Job: hold the root of one drone arm between two hub plates, and let a workshop take the arm out again.

The arm is a tube, 32 mm outside with a 0.8 mm wall, midway between plates whose facing sides are 38 mm apart. Measured from the hub's centre along the arm:

- The tube's end must stop at 92 mm, every time.
- M3 plate screws, above and below, at 94 and 145 mm, each 20 mm either side of the axis.
- A 3.1 mm hole in the tube's side at 145 mm sets its rotation.
- A rubber bung with a 34 mm flange seats at 90.5 mm and plugs the tube's bore.

The rotor pulls up with 82 N at 702 mm. The next arm is 60° away, so stay within 50 mm of the axis sideways. Outdoor use, some vibration. We build 1,200 a year.

The rotor's moment has to reach the plates as a pair of forces. About the inner screws, the outer ones take 82 × (702 − 94) / 51 = 978 N. So the part has two flanges, 7 mm thick and 51 mm apart, each filling the 38 mm between the plates. Between them only a sleeve is needed, waisted to 34.5 mm, which leaves a 1.2 mm wall.

It is 6061-T6, bored and waisted from thick tube on a lathe. The flanges are then milled to 48 × 38 mm.

The bore is 32.04 mm, so the tube slides in. A 3 mm slit along one side lets it grip: on that side long screws pass the upper half and pull on threads in the lower. The other side has blind M3 threads from both plates.

A 1.5 mm shoulder stops the tube at 92 mm. Its 30.4 mm bore matches the tube's, so the bung passes. An M3 screw from the side enters the tube's hole and sets its rotation.

CAD program (CadQuery, mm):

```python
"""Root clamp. A pair of clamps on one sleeve, which turns the arm's moment into pull and push in the plates. The long screws on the slit side squeeze the tube.

The tube stops on a shoulder, and the tip of a screw from the side clocks it.

x runs outward along the arm's axis from midway between the flanges, 119.5 mm from the hub's centre; z is up."""

import math
import cadquery as cq

PITCH = {3: 0.5, 4: 0.7, 5: 0.8, 6: 1, 12: 1.5}
TAP_DRILL = {3: 2.5, 4: 3.3, 5: 4.2, 6: 5}
CLEAR = {3: 3.4, 4: 4.5, 12: 12.2}
TUBE_D, TUBE_WALL = 32, 0.8
TUBE_BORE = TUBE_D - 2 * TUBE_WALL
CLAMP_H, CLAMP_W, CLAMP_T, CLAMP_SCREW_Y, CLAMP_TAP, SLIT = 19, 48, 7, 20, 8, 3
CLAMP_RS, CLAMP_WAIST_D, CLAMP_SHOULDER, CLAMP_BORE = (94, 145), 34.5, 1.5, TUBE_D + 0.04


def tan(degrees):
    return math.tan(math.radians(degrees))


def turned(profile):
    """A solid of revolution about z from (radius, z) corners."""
    return cq.Workplane("XZ").polyline(profile).close().revolve(360, (0, 0, 0), (0, 1, 0))


def turned_along_x(profile):
    """A solid of revolution about x from (radius, x) corners."""
    return cq.Workplane("XY").polyline([(x, r) for r, x in profile]).close().revolve(360, (0, 0, 0), (1, 0, 0))


def drill_depth(size, depth):
    return depth + 3 * PITCH[size]


def tapped_hole(size, depth):
    """What a blind tapped hole takes away below z = 0."""
    core, floor = TAP_DRILL[size] / 2, -drill_depth(size, depth)
    return turned([(0, 2), (size / 2, 2), (size / 2, -depth), (core, -depth), (core, floor), (0, floor - core * tan(31))])


CLAMP_XS = ((CLAMP_RS[0] - CLAMP_RS[1]) / 2, (CLAMP_RS[1] - CLAMP_RS[0]) / 2)
CLAMP_END = CLAMP_XS[1] + CLAMP_T / 2
CLAMP_INSIDE = [(CLAMP_BORE / 2 + 0.5, CLAMP_END), (CLAMP_BORE / 2, CLAMP_END - 0.5), (CLAMP_BORE / 2, CLAMP_SHOULDER - CLAMP_END),
                (TUBE_BORE / 2, CLAMP_SHOULDER - CLAMP_END), (TUBE_BORE / 2, -CLAMP_END)]

clamps = (
    cq.Workplane("XY")
    .pushPoints([(x, 0) for x in CLAMP_XS])
    .box(CLAMP_T, CLAMP_W, 2 * CLAMP_H)
    .edges("|X")
    .chamfer(0.5)
)
waist = cq.Workplane("YZ").circle(CLAMP_WAIST_D / 2).extrude(CLAMP_XS[1], both=True)
slit = cq.Workplane("XY").box(2 * CLAMP_END + 2, CLAMP_W, SLIT, centered=(True, False, True))
locating_screw = (
    cq.Workplane("XZ", origin=(CLAMP_XS[1], -CLAMP_W / 2, 0))
    .circle(3 / 2)
    .extrude(-CLAMP_W / 2)
)
clamp_screws = cq.Workplane("XY").pushPoints([(x, CLAMP_SCREW_Y) for x in CLAMP_XS])

part = (
    clamps.union(waist)
    .cut(turned_along_x([(0, CLAMP_END), *CLAMP_INSIDE, (0, -CLAMP_END)]))
    .cut(slit)
    .cut(locating_screw)
    .cut(clamp_screws.circle(CLEAR[3] / 2).extrude(CLAMP_H))
    .cut(clamp_screws.circle(3 / 2).extrude(-CLAMP_H))
)
for x in CLAMP_XS:
    hole = tapped_hole(3, CLAMP_TAP).translate((x, -CLAMP_SCREW_Y, CLAMP_H))
    part = part.cut(hole).cut(hole.mirror("XY"))

result = part
```
